Each end of a robot's two tie rods swings on a pin, so 1,200 pins are needed a year. Counted from the pin's head, it passes a rod-end ball of 14 mm bore and 19 mm width, a 1.5 mm shim and a 12 mm plate with a 14 mm hole; a 2 mm washer and an M10 lock nut, 11.4 mm high, close the stack from behind. The ball's flat face is 17 mm across. The rod pulls square to the pin with up to 6.5 kN, and the fitter needs a way to stop the pin from turning while the nut goes on.

The rod pulls beside the plate, not within it, so the pin works as a short cantilever. From the ball's middle to the plate is 9.5 + 1.5 = 11 mm, and 6.5 kN gives 72 N m. On a 14 mm shank that is 267 MPa, which calls for 42CrMo4.

The shank is 13.98 mm thick and 32 mm long, 0.5 less than the stack. The nut therefore clamps ball, shim and plate together, and not the pin's own shoulder.

Behind it an M10 end, 17 mm long, holds washer and nut with 3 mm to spare. A groove at its root lets the thread run out.

The head is 18 mm across, enough to cover the ball's face, and only 4 mm high. A 6 mm hexagon socket in it holds the pin against the nut. It is turned and parted off the bar, broached and blackened.

The part in FreeCAD (millimetres):

```python
"""Rod pin."""

import math

import FreeCAD as App
import Part
from FreeCAD import Vector

PLATE_T = 12
LEAD = 0.5  # lead-in chamfer of seats and spigots
EYE_BORE = 14
EYE_WIDE = 19
SHIM = 1.5
PIN_HEAD, PIN_THREAD, PIN_TAIL, PIN_SOCKET = (18, 4), 10, 17, (6, 5)
PIN_GRIP = EYE_WIDE + SHIM + PLATE_T
PIN_SHANK = PIN_GRIP - 0.5


def turned(points):
    """Revolves a half section of (radius, height) corners about the Z axis."""
    corners = [Vector(r, 0, z) for r, z in points]
    face = Part.Face(Part.makePolygon(corners + corners[:1]))
    body = face.revolve(Vector(0, 0, 0), Vector(0, 0, 1), 360)
    return Part.makeSolid(body.Shells[0])


def pin_section():
    r, (head, high), t, end = (EYE_BORE - 0.02) / 2, PIN_HEAD, PIN_THREAD / 2, -PIN_SHANK - PIN_TAIL
    return [
        (0, end),
        (t - 1, end),
        (t, end + 1),
        (t, -PIN_SHANK - 2.5),
        (t - 1.1, -PIN_SHANK - 2.5),
        (t - 1.1, -PIN_SHANK),
        (r - LEAD, -PIN_SHANK),
        (r, LEAD - PIN_SHANK),
        (r, 0),
        (head / 2, 0),
        (head / 2, high - LEAD),
        (head / 2 - LEAD, high),
        (0, high),
    ]


def hex_socket(top, across, depth):
    radius = across / 2 / math.cos(math.pi / 6)
    corners = [
        Vector(radius * math.cos(i * math.pi / 3), radius * math.sin(i * math.pi / 3), top - depth)
        for i in range(6)
    ]
    return Part.Face(Part.makePolygon(corners + corners[:1])).extrude(Vector(0, 0, depth))


def make_rod_pin():
    pin = turned(pin_section())
    pin = pin.cut(hex_socket(PIN_HEAD[1], *PIN_SOCKET)).removeSplitter()
    depth = PIN_SOCKET[1] + 2
    drill = Part.makeCylinder(PIN_SOCKET[0] / 2, depth, Vector(0, 0, PIN_HEAD[1] - depth))
    return pin.cut(drill).removeSplitter()


result = make_rod_pin()
Part.show(result)
```
